Two of these levers pull an adapter into a hose coupling and hold it there; 100,000 are needed a year. Datum: pivot centre, x toward the hose, y outward, lever shut.

- Pin 5.9 mm, between ears 10.6 mm apart.
- The cam bears in a round groove of 11.1 mm radius, centred at (-0.3, -0.9) when shut. It must lock past centre, and clear y = -6.5 when open.
- Stops: a face at (14, 1.5) holds it 4° past parallel; one from (-9.7, 0.5) to (-11, 1.5) ends opening at 125°.
- A 2 mm locking wire in 3 mm holes at (-2, 7.8) must block opening within about 4°.
- Hose and clamp reach y = -3.5.
- The end takes a pull ring 3.7 mm thick.
- Loads: 1,450 N on the cam; 150 N at the tip.
- Shutting takes up to about 4.9 N·m with usual friction, and at most 100 N by hand.
- Wet, outdoors. The maker moulds metal but has no wax casting.

At 57 mm from pivot to tip, 4.9 N·m takes 86 N of hand force. The 150 N load bends the handle most at 20 mm from the pivot: 150 x 37 / 41 mm³ = 135 MPa. That leaves wet glass-filled plastic little or no margin, so the lever is metal injection moulded in stainless steel 304, then reamed and tumbled.

The cam is 16.5 mm in diameter, 3.3 mm off the pivot. Its radius of 8.25 mm is smaller than the groove's, so it bears on one flank. Curved pockets in both sides keep its walls even.

The handle is a T section. Its web grows from 2.6 mm near the eye to 6.5 mm at the neck, as the bending does. A flat heel under the neck lands on the rear stop.

Shut, the tip reaches down to y = -3.4, only 0.1 mm clear of the hose clamp. An error of 0.05 mm at the heel, 14 mm from the pivot, moves the tip by 0.2 mm, so some levers will touch. The tip's underside must rise by 0.5 mm (EYE_EDGE from 0.5 to 1), which leaves 0.6 mm.

A nib as wide as the lever, reaching 9.2 mm from the pivot, meets the locking wire. The ring passes through a 4.8 mm eye with chamfered edges.

CAD program (FreeCAD, mm):

```python
"""Cam arm, drawn parallel to the hose; shut, it is turned 4 degrees clockwise about the pivot, which is the origin."""

import FreeCAD as App
import Part
from FreeCAD import Vector
from math import cos, degrees, radians, sin, tan

ARM_WIDTH, ARM_HOLE, ARM_DRAFT = 10, 6, 0.6
CAM_D, CAM_THROW, CAM_ANGLE = 16.5, 3.3, -48  # shut, it is 4.4 into the bore and 16 degrees past centre
NIB_REACH, NIB_ANGLES, NIB_FOOT = 9.2, (80, 101), 113
BACK, NECK, KNEE, TIP_ANGLE = 11, 15.5, 49.5, 55
NECK_LENGTH, NECK_ANGLE = 11.5, 19.5
HEEL, HEEL_END, HEEL_RUNOUT = 2.5, 15, 20  # the web deepens to a flat heel, which lands on the rear stop
FLANGE, FLANGE_SLOPE, WEB_START, THROAT_R = 1.3, 30, 11.2, 7
WEB, WEB_EDGE, WEB_END, EYE_EDGE = 2.6, 4.5, 40, 0.5
WEB_ROOT = 6.5  # the web thickens from eye to cam, for 150 N on the handle
EYE, EYE_D, EYE_CHAMFER = (46.5, 5.2), 4.8, 0.6
PANEL_X, PANEL_LENGTH, PANEL_WIDTH, PANEL_DEPTH, PANEL_R = 30.5, 27, 5.5, 0.4, 0.6
ARM_RADII = [2.4, 1, 8, 4, 4, 0.5, 2, 3, 1, 3, 0.4]  # throat, heel (2), web's end, eye, tip, knee, neck, nib (3)
SEAT_START, SEAT_R = 42, 4
POCKET_DRAFT, PANEL_DRAFT = 3, 10
POCKET_R, POCKET_WIDTH, POCKET_ARC = 7, 3, (-85, 115)  # keeps the cam's walls even


def polar(r, angle):
    return Vector(r * cos(radians(angle)), r * sin(radians(angle)), 0)


def lean(height, angle):
    return height * tan(radians(angle))


def on_neck(along):
    """The place on the back of the arm's neck, so far from the nib."""
    return Vector(NECK, BACK, 0) - polar(NECK_LENGTH - along, NECK_ANGLE)


def line(start, end):
    return Part.LineSegment(start, end).toShape()


def arc(start, middle, end):
    return Part.Arc(start, middle, end).toShape()


def rounded_line(points, radii):
    """Edges from the first point to the last, with a radius at each corner between."""
    points = [Vector(*p) for p in points]
    edges, start = [], points[0]
    for before, corner, after, radius in zip(points, points[1:], points[2:], radii):
        back, ahead = (before - corner).normalize(), (after - corner).normalize()
        half = back.getAngle(ahead) / 2
        setback = radius / tan(half)
        middle = corner + (back + ahead).normalize() * (radius / sin(half) - radius)
        end, restart = corner + back * setback, corner + ahead * setback
        edges += [line(start, end), arc(end, middle, restart)]
        start = restart
    return edges + [line(start, points[-1])]


def drafted(edges, height, angle):
    """A solid on an anticlockwise outline in XY, narrowing toward the given height."""
    inset, rise = lean(abs(height), angle), Vector(0, 0, height)

    def inward(edge, parameter):
        return Vector(0, 0, 1).cross(edge.tangentAt(parameter))

    starts, ends, rim, walls = [], [], [], []
    for before, edge in zip(edges[-1:] + edges[:-1], edges):
        corner = edge.valueAt(edge.FirstParameter)
        n1, n2 = inward(before, before.LastParameter), inward(edge, edge.FirstParameter)
        if n1.cross(n2).z > -1e-6:
            point = corner + rise + (n1 + n2) * (inset / (1 + n1.dot(n2)))
            ends.append(point)
            starts.append(point)
        else:  # a sharp inner corner opens into a cone
            end, start = corner + rise + n1 * inset, corner + rise + n2 * inset
            ends.append(end)
            starts.append(start)
            rim.append(arc(end, corner + rise + (n1 + n2).normalize() * inset, start))
            walls.append(line(corner, end).revolve(corner, Vector(0, 0, -1), degrees(n1.getAngle(n2))))
    ends = ends[1:] + ends[:1]

    for edge, start, end in zip(edges, starts, ends):
        first, last = edge.FirstParameter, edge.LastParameter
        p1, p2 = edge.valueAt(first), edge.valueAt(last)
        if isinstance(edge.Curve, Part.Circle):
            half = (first + last) / 2
            rim.append(arc(start, edge.valueAt(half) + rise + inward(edge, half) * inset, end))
            walls.append(line(p1, start).revolve(edge.Curve.Center, edge.Curve.Axis, degrees(last - first)))
        else:
            rim.append(line(start, end))
            walls.append(Part.Face(Part.makePolygon([p1, p2, end, start, p1])))

    caps = [Part.Face(Part.Wire(edges)), Part.Face(Part.Wire(Part.sortEdges(rim)[0]))]
    return Part.Solid(Part.Shell(walls + caps))


cam, r = polar(CAM_THROW, CAM_ANGLE), CAM_D / 2
foot = cam + polar(r, NIB_FOOT)
throat, under = cam.x + r, BACK - FLANGE
tip = KNEE + lean(BACK - EYE_EDGE, 90 - TIP_ANGLE)
inner_knee = KNEE - lean(FLANGE, TIP_ANGLE / 2)
relief = (ARM_WIDTH - WEB) / 2
top = Vector(0, 0, ARM_WIDTH / 2)

outline = [(throat, cam.y), (throat, HEEL), (HEEL_END, HEEL), (HEEL_RUNOUT, WEB_EDGE), (WEB_END, WEB_EDGE),
           (EYE[0], EYE_EDGE), (tip, EYE_EDGE), (KNEE, BACK), (NECK, BACK), on_neck(0),
           *[polar(NIB_REACH, angle) for angle in NIB_ANGLES], foot]
profile = [arc(foot, cam - Vector(0, r, 0), Vector(throat, cam.y, 0))]
arm = drafted(profile + rounded_line(outline, ARM_RADII), ARM_WIDTH / 2, ARM_DRAFT)

# T section: the flange thickens toward the web
hollow_outline = rounded_line(
    [(WEB_START, -BACK), (EYE[0] + 2, -BACK), (EYE[0] + 2, under)], []
) if False else [
    line(Vector(WEB_START, -BACK, 0), Vector(EYE[0] + 2, -BACK, 0)),
    line(Vector(EYE[0] + 2, -BACK, 0), Vector(EYE[0] + 2, under, 0)),
    *rounded_line([(EYE[0] + 2, under), (WEB_START, under), (WEB_START, -BACK)], [THROAT_R]),
]
hollow = drafted(hollow_outline, -relief, FLANGE_SLOPE).translated(top)
web = Part.Face(Part.makePolygon([
    Vector(WEB_START, -2 * BACK, 0),
    Vector(SEAT_START, -2 * BACK, 0),
    Vector(SEAT_START, -2 * BACK, WEB / 2),
    Vector(WEB_START, -2 * BACK, WEB_ROOT / 2),
    Vector(WEB_START, -2 * BACK, 0),
])).extrude(Vector(0, 4 * BACK, 0))
arm = arm.cut(hollow.cut(web))

# Flat seat round the eye, out to the bent tip
seat_tip = Vector(inner_knee + lean(under + 1, 90 - TIP_ANGLE), -1, 0)
seat_outline = [
    line(seat_tip, Vector(inner_knee, under, 0)),
    *rounded_line([(inner_knee, under), (SEAT_START, under), (SEAT_START, -1)], [SEAT_R]),
    line(Vector(SEAT_START, -1, 0), seat_tip),
]
seat = drafted(seat_outline, -relief, POCKET_DRAFT).translated(top)
arm = arm.cut(seat)

pocket_start, pocket_end = POCKET_ARC[0], sum(POCKET_ARC)
pocket_middle = (pocket_start + pocket_end) / 2
inner, outer = POCKET_R - POCKET_WIDTH / 2, POCKET_R + POCKET_WIDTH / 2
start_cap = polar(POCKET_R, pocket_start) + polar(POCKET_WIDTH / 2, pocket_start - 90)
end_cap = polar(POCKET_R, pocket_end) + polar(POCKET_WIDTH / 2, pocket_end + 90)
pocket_outline = [
    arc(polar(outer, pocket_start), polar(outer, pocket_middle), polar(outer, pocket_end)),
    arc(polar(outer, pocket_end), end_cap, polar(inner, pocket_end)),
    arc(polar(inner, pocket_end), polar(inner, pocket_middle), polar(inner, pocket_start)),
    arc(polar(inner, pocket_start), start_cap, polar(outer, pocket_start)),
]
pocket = drafted(pocket_outline, -relief, POCKET_DRAFT).translated(top)
arm = arm.cut(pocket)
arm = arm.fuse(arm.mirror(Vector(0, 0, 0), Vector(0, 0, 1)))

arm = arm.cut(Part.makeCylinder(ARM_HOLE / 2, ARM_WIDTH, -top))
arm = arm.cut(Part.makeCylinder(EYE_D / 2, WEB, Vector(*EYE, -WEB / 2)))
for side in (1, -1):
    arm = arm.cut(Part.makeCone(EYE_D / 2 + EYE_CHAMFER, EYE_D / 2, EYE_CHAMFER,
                                Vector(*EYE, side * WEB / 2), Vector(0, 0, -side)))

x, y = PANEL_LENGTH / 2, PANEL_WIDTH / 2
panel_outline = rounded_line([(0, -y), (x, -y), (x, y), (-x, y), (-x, -y), (0, -y)], [PANEL_R] * 4)
panel = drafted(panel_outline, PANEL_DEPTH, PANEL_DRAFT)
panel.Placement = App.Placement(Vector(PANEL_X, BACK, 0), App.Rotation(Vector(1, 0, 0), 90))
result = arm.cut(panel).removeSplitter()
Part.show(result)
```
